The foot of a child's bed is a 16 mm thick board with a raw edge, and it needs a trim that children can touch and parents can wipe. Take the floor and the board's centre line as datum. The edge starts 5 mm above the floor, 332 mm to each side, and rises straight to shoulders whose corners would lie at 604 mm; these are rounded to 45 mm radius. From there it climbs to a middle corner at 697 mm, rounded to 1000 mm radius. Cover the edge up one side, over the top and down the other. The underside stays bare. The trim sees knocks from shoes and toys, damp cloths and room temperature, and carries no load. It must lie flush with both faces of the board. We need 3,000 a year.

A strip that follows the whole edge in one length has no joint where hands pass, so I make it one piece, about 1.85 m long and 16 mm wide to match the board. ABS suits this: it takes knocks and damp cloths, and it can be cut from flat strip and glued on hot. The tightest bend decides the thickness. At 1 mm, the outer skin stretches by 0.5 / 45.5, about 1 %, round the 45 mm shoulders. A 3 mm strip would stretch three times as much and pull harder on the glue. Both ends stop square with the board's lower edge, 5 mm above the floor.

CAD program (CadQuery, mm):

```python
"""Footboard band."""

import math

import cadquery as cq

T = 16
BAND = 1  # ABS edge band, drawn as trimmed flush
WIDTH = 666
HALF = WIDTH / 2 - BAND
GLIDE_H = 5
FOOT_SHOULDER = 604
ARCH_RISE, ARCH_R, SHOULDER_R = 93, 1000, 45


def arch(shoulder, grow=0):
    """Arched panel, its sides and top moved out by grow."""
    slope = math.atan2(ARCH_RISE, HALF)
    half = HALF + grow
    top_r = ARCH_R + grow
    corner_r = SHOULDER_R + grow

    # arc centres
    top_z = shoulder + ARCH_RISE - ARCH_R / math.cos(slope)
    corner_y = HALF - SHOULDER_R
    corner_z = shoulder + SHOULDER_R * math.tan(slope) - SHOULDER_R / math.cos(slope)

    # ends of the top arc, and middle and upper end of the shoulder arcs
    top_end = (top_r * math.sin(slope), top_z + top_r * math.cos(slope))
    turn = math.pi / 2 - slope
    mid = (corner_y + corner_r * math.cos(turn / 2), corner_z + corner_r * math.sin(turn / 2))
    end = (corner_y + corner_r * math.cos(turn), corner_z + corner_r * math.sin(turn))

    return (
        cq.Workplane("YZ", origin=(-T / 2, 0, 0))
        .moveTo(-half, GLIDE_H)
        .lineTo(-half, corner_z)
        .threePointArc((-mid[0], mid[1]), (-end[0], end[1]))
        .lineTo(-top_end[0], top_end[1])
        .threePointArc((0, top_z + top_r), top_end)
        .lineTo(*end)
        .threePointArc(mid, (half, corner_z))
        .lineTo(half, GLIDE_H)
        .close()
        .extrude(T)
    )


band = arch(FOOT_SHOULDER, BAND).cut(arch(FOOT_SHOULDER))

result = band
```
